- Job: ties one end of a gas burner's blade pack to the tube that carries its jets, so that jets and blades stay in line.
- Tube: horizontal, 16 mm square, mild steel, corners of 2.5 mm radius. Datum: its vertical side face and its underside.
- Pack: ends in an upright sheet tab, 1 mm thick and 12 mm wide, square to the tube's length. The tab's hole lies 16.5 mm out from the tube face and 4 mm above the underside. It takes a 4.2 × 9.5 mm tapping screw with an 8 mm head.
- The pack is welded, so the height of the tab varies a little.
- Load: about 4 N downward, half the pack's weight.
- Place: in the firebox below the flames, in radiant heat.
- Quantity: 20,000 a year.

The load is tiny: 4 N at 16.5 mm is 66 N mm. A flat piece of 2 mm DC01, welded by its edge to the tube, is enough. The edge touches the flat of the tube over 11 mm, which gives about 1.6 MPa. Plate and tube are the same kind of steel, so they weld easily and are painted together against heat and rust.

The plate is 25 mm long and 24 mm high. That leaves 6.25 mm of metal beyond the screw slot and 2.75 mm below it. The slot is 4.5 mm wide, so the 8 mm screw head bears 1.75 mm on each side. It is centred on the nominal screw position and runs 2 mm up and 2 mm down from it, 8.5 mm long overall, because a welded tab can sit low as well as high. With a slot that ran only upward, a low tab would have just the screw's play, and one more than 0.15 mm low would lift the blades out of line with the jets. The blades are lined up with the jets before the screw is tightened. Its grip then carries the 4 N, which takes only 20 N of clamping at a friction of 0.2.

Outline and slot are cut in one press stroke, and the corners have a 1 mm radius.

CAD program (FreeCAD, mm):

```python
"""Clamp plate: x runs out from the tube's side face, y up from 3 mm below the tube's underside.

TAB_Y counts from the tube's centre line, CLAMP_SCREW_Z and CLAMP_Z from 7 mm below its underside.
"""

import FreeCAD as App
import Part
from FreeCAD import Vector

CLEAR4 = 4.5
PLATE_T = 2
TAB_Y = -24.5
CLAMP_SCREW_Z = 11
CLAMP_W, CLAMP_H, CLAMP_Z, CLAMP_SLOT = 25, 24, 4, 4  # the slot gives the screw 2 mm up and 2 mm down
TUBE = 16
CORNER = 1
CLAMP_HOLE = (-TAB_Y - TUBE / 2, CLAMP_SCREW_Z - CLAMP_Z)

plate = Part.makeBox(CLAMP_W, CLAMP_H, PLATE_T)
corners = [e for e in plate.Edges if abs(e.tangentAt(e.FirstParameter).z) > 0.9]
plate = plate.makeFillet(CORNER, corners)

x, y = CLAMP_HOLE
r = CLEAR4 / 2
bottom, top = y - CLAMP_SLOT / 2, y + CLAMP_SLOT / 2
slot = Part.Wire([
    Part.LineSegment(Vector(x + r, bottom, -1), Vector(x + r, top, -1)).toShape(),
    Part.Arc(Vector(x + r, top, -1), Vector(x, top + r, -1), Vector(x - r, top, -1)).toShape(),
    Part.LineSegment(Vector(x - r, top, -1), Vector(x - r, bottom, -1)).toShape(),
    Part.Arc(Vector(x - r, bottom, -1), Vector(x, bottom - r, -1), Vector(x + r, bottom, -1)).toShape(),
])

result = plate.cut(Part.Face(slot).extrude(Vector(0, 0, PLATE_T + 2)))
Part.show(result)
```
